A rubber end seal on a linear guide needs a stiff backing that the fasteners can clamp without squashing the rubber. Design that backing. x from the rail's middle, y from the bed.

- The rubber is moulded onto it: outline 46.4 wide, y 5.5 to 35, corners cut 1.6. Rubber must cover the outer edges.
- It lies flat on a plastic cap.
- Rail 23 wide and 22 high passes through. It has its full width up to y 5.5 and from y 17 to 19, and a waist 15 wide from y 9.5 to 13, with 45° flanks between; its top corners are cut 3 at 45°; the rubber lip needs about 2 mm all round to flex.
- Two M2.5 screws at (±19.8, 18), heads 5 mm.
- An M6 grease fitting at (0, 30), shoulder about 8 mm, tightened against it.
- Coolant mist; the rubber must not come away.
- 400,000 a year at low cost.

A flat part at 400,000 a year is a stamping: pierced and blanked from DC01 strip 0.5 mm thick, then phosphated and coated with a rubber-to-metal bonding agent before moulding. Phosphate alone would not hold the rubber in coolant mist.

The outline stays 0.9 mm inside the rubber's edge, 44.6 wide and 27.7 high, so rubber covers the rim. The rail opening follows the rail's outline 2 mm off, which leaves the lip free to bend. Corners are rounded 0.5 for the punch.

The holes are 2.7 mm for the screws and 6.4 mm for the fitting, so the heads and the shoulder bear on steel. The narrowest web, above the fitting's hole, is 0.9 mm, still wider than the strip is thick, so it can be pierced cleanly. The same holes locate the plate on pins in the rubber mould.

CAD program (build123d, mm):

```python
"""Seal plate."""

from build123d import *

RAIL_W = 23
RAIL_H = 22
WAIST_W = 15
FOOT_H = 5.5
HEAD_LAND = 2
HEAD_Y = 18
SCREW_HOLE = 2.7
SEAL_SCREW_X = 19.8
CAP_BOTTOM = 5.5
CAP_TOP = 35
PORT_Y = 30
SEAL_W = 46.4
SEAL_CHAMFER = 1.6
LIP_W = 2
PLATE_T, PLATE_INSET, PLATE_R, PORT_HOLE = 0.5, 0.9, 0.5, 6.4
SIDES = (1, -1)
SEAL_SCREWS = [(s * SEAL_SCREW_X, HEAD_Y) for s in SIDES]


def both_halves(half):
    """The corners of a section that is symmetric about x = 0, from those on its right, going up."""
    return half + [(-x, y) for x, y in reversed(half)]


def rail_outline(grow=0, stock=0):
    """The rail without its grooves: grown all round, or with stock on its foot, sides and top."""
    side, waist, foot = RAIL_W / 2 + stock, WAIST_W / 2, FOOT_H - stock
    low, high, top = HEAD_Y - HEAD_LAND / 2 + stock, HEAD_Y + HEAD_LAND / 2 - stock, RAIL_H + stock
    with BuildSketch() as outline:
        Polygon(both_halves([(side, -stock), (side, foot), (waist, foot + side - waist), (waist, low - side + waist),
                             (side, low), (side, high), (side - top + high, top)]), align=None)
        if grow:
            offset(amount=grow, kind=Kind.INTERSECTION)
    return outline.sketch


def end_outline(width, corner, inset=0):
    """The outside of a cap, a seal or its plate."""
    with BuildSketch() as outline:
        with Locations((0, (CAP_TOP + CAP_BOTTOM) / 2)):
            Rectangle(width - 2 * inset, CAP_TOP - CAP_BOTTOM - 2 * inset)
        chamfer(outline.vertices(), corner)
    return outline.sketch


def plate_outline(radius=PLATE_R):
    with BuildSketch() as outline:
        add(end_outline(SEAL_W, SEAL_CHAMFER, PLATE_INSET))
        add(rail_outline(LIP_W), mode=Mode.SUBTRACT)
        if radius:
            fillet(outline.vertices(), radius)
    return outline.sketch


with BuildPart() as plate:
    extrude(plate_outline(), PLATE_T)
    with Locations(SEAL_SCREWS):
        Hole(SCREW_HOLE / 2)
    with Locations((0, PORT_Y)):
        Hole(PORT_HOLE / 2)

result = plate.part
```
